A tablet sits in a pocket in a robot's chest, held from in front by a frame. Visitors tap it all day, and it must neither rattle nor crack. This part goes behind it.

- Tablet: 235 × 143 × 9 mm.
- Pocket: 236 × 144 mm, with 2 mm between the tablet's back and the pocket's floor.
- The floor has an opening 190 mm wide and 92 mm high, about central, for air and the cable.
- The USB-C plug enters the tablet's back 35 mm below its middle.
- The part is stuck to the floor before the tablet goes in.
- Indoors, warm from the tablet.
- Five a year.

Something soft has to fill 2 mm and keep pressing. I use 3 mm foam, squeezed by a third, so the tablet is held against the frame even if the printed pocket is a few tenths too deep. It has to be soft polyurethane foam, of about 5 kPa at that squeeze: over the border's 120 cm² it presses with 60 N. Polyethylene or EVA foam would slowly go flat in the tablet's warmth, and a firm foam of 50 kPa would push on the glass and the frame with 600 N.

The outline is 233 × 141 mm with 6 mm corners, 1.5 mm short of the pocket on every side, so that it drops in without curling up at the walls. The middle is cut out, 200 × 104 mm. This keeps the foam clear of the floor's opening, the plug and the air, and leaves a border 16.5 to 18.5 mm wide under the tablet's edge, where the floor supports it.

A closed border in one piece lies straight by itself; four strips would each have to be lined up. It is laser-cut from sheet, which needs no tool for five a year.

CAD program (OpenSCAD, mm):

```openscad
// Tablet pad.

$fn = 96;

TABLET = [235, 143, 9];
TABLET_PAD = 2;

w = TABLET[0];
h = TABLET[1];
eps = 0.01;

module oblong(x0, x1, y0, y1, radius) {
    translate([x0 + radius, y0 + radius])
        offset(r = radius)
            square([x1 - x0 - 2 * radius, y1 - y0 - 2 * radius]);
}

// A flat plate about z = 0, with a window.
thick = 1.5 * TABLET_PAD;

difference() {
    linear_extrude(height = thick, center = true)
        oblong(1 - w / 2, w / 2 - 1, 1 - h / 2, h / 2 - 1, 6);
    linear_extrude(height = thick + 2 * eps, center = true)
        oblong(-100, 100, -52, 52, 6);
}
```
